- The last spur gear before the reducer that tilts a robot's hand.
- Drives the reducer's input shaft: 20 mm across, 18.5 mm long from a 24 mm shoulder, with a 6 mm keyseat and an M8 thread in its end. Take that shoulder as zero, outward positive.
- Meshes with an idler of module 1.5 and 52 teeth, 103.5 mm away, whose teeth lie at 9 to 21 mm.
- Below it, the heads of the reducer's case screws, on a 114 mm circle, reach up to 7 mm.
- Round it is a bore of 134 mm; above it a cover begins at 28 mm.
- Peak torque 17.5 N m, losses included, in both directions; up to 1,780 rpm, in grease.
- Low mass and little play matter.
- 300 a year.

Module 1.5 and a centre distance of 103.5 mm call for 86 teeth. The tips are then 132 mm across and clear the bore by 1 mm.

At 1,780 rpm the 129 mm pitch circle runs at 12 m/s. I therefore choose 16MnCr5, hobbed, case-hardened, ground in the bore and honed on the flanks. Strength isn't the issue: 17.5 / 0.0645 = 271 N on a 12 mm face gives about 34 MPa at the tooth's root.

A hub lifts the disc to 9 mm, 2 mm above the screw heads. The bore is 19 mm long, 0.5 more than the shaft, so the end washer clamps the gear and not the shaft. With a 6 x 16 key, 10 mm of straight flank bears 70 MPa.

The outer face is dished 2 mm deep over a circle of 113 mm. That sinks the washer flush with the teeth and saves 0.15 kg at the wrist.

The part in CadQuery (millimetres):

```python
"""Bend gear. z points outward along its axis; the shaft's shoulder, the brief's zero, lies at z = 78."""

import math
import cadquery as cq

LEAD_IN = 0.5  # chamfer of seats, pilots and turned edges
KEYS = {6: (6, 3.5, 2.8)}  # DIN 6885 by width: height, depth in shaft, in hub


def flank(module, teeth, backlash, steps):
    """One involute flank from root to tip: radius, and angle from the tooth's middle."""
    r = module * teeth / 2
    base, root = r * math.cos(math.radians(20)), r - 1.25 * module
    involute = lambda q: math.tan(a := math.acos(min(base / q, 1))) - a
    low = max(base, root)
    radii = [root] * (low > root) + [low + (r + module - low) * k / steps for k in range(steps + 1)]
    return [(q, (math.pi * module / 2 - backlash) / (2 * r) + involute(r) - involute(q)) for q in radii]


def spur(module, teeth, z, backlash):
    """The outline of a spur gear at height z, with a tooth on +x."""
    side = flank(module, teeth, backlash, 4)
    at = lambda q, t: (q * math.cos(t), q * math.sin(t))
    pitch = math.tau / teeth
    root, half = side[0]
    outline = cq.Workplane("XY", origin=(0, 0, z)).moveTo(*at(root, -half))
    for k in range(teeth):
        t = pitch * k
        rising, falling = [at(q, t - a) for q, a in side], [at(q, t + a) for q, a in side[::-1]]
        outline = (
            outline.spline(rising[1:], includeCurrent=True)
            .threePointArc(at(side[-1][0], t), falling[0])
            .spline(falling[1:], includeCurrent=True)
            .threePointArc(at(root, t + pitch / 2), at(root, t + pitch - half))
        )
    return outline.close()


def turn(section):
    """Revolves a half section (r, z) about z."""
    return cq.Workplane("XZ").polyline(section).close().revolve(360, (0, 0, 0), (0, 1, 0))


CHEEK_MODULE = 1.5
BEND_TEETH = 86
BACKLASH = 0.06
CHEEK_PLANE = 87
CHEEK_FACE = 12
CHEEK_RIM = 8

shoulder = 78
nose, long, hub = 30, 2, 36
bore, key = 20, 6
recess = 97  # sinks the end washer and lightens the wrist
top = CHEEK_PLANE + CHEEK_FACE
tip = CHEEK_MODULE * (BEND_TEETH + 2) / 2
dish = CHEEK_MODULE * BEND_TEETH / 2 - CHEEK_RIM

# toothed rim, with the ends of its teeth broken
blank = (
    cq.Workplane("XY", origin=(0, 0, CHEEK_PLANE))
    .circle(tip + 0.01)
    .extrude(CHEEK_FACE)
    .faces("|Z")
    .edges()
    .chamfer(LEAD_IN)
)
wheel = spur(CHEEK_MODULE, BEND_TEETH, CHEEK_PLANE, BACKLASH).extrude(CHEEK_FACE).intersect(blank)

# hub and nose
wheel = wheel.union(turn([
    (0, shoulder),
    (nose / 2 - LEAD_IN, shoulder),
    (nose / 2, shoulder + LEAD_IN),
    (nose / 2, shoulder + long),
    (hub / 2 - LEAD_IN, shoulder + long),
    (hub / 2, shoulder + long + LEAD_IN),
    (hub / 2, CHEEK_PLANE),
    (0, CHEEK_PLANE),
]))

# bore, and the dish inside the rim
wheel = wheel.cut(turn([
    (0, shoulder),
    (bore / 2 + LEAD_IN, shoulder),
    (bore / 2, shoulder + LEAD_IN),
    (bore / 2, recess - LEAD_IN),
    (bore / 2 + LEAD_IN, recess),
    (dish, recess),
    (dish, top - LEAD_IN),
    (dish + LEAD_IN, top),
    (0, top),
]))

# DIN 6885 keyway on the +x side of the bore
keyway = cq.Workplane("XY", origin=(0, 0, shoulder)).box(
    bore / 2 + KEYS[key][2], key, recess - shoulder, centered=(False, True, False)
)
wheel = wheel.cut(keyway)

result = wheel
```
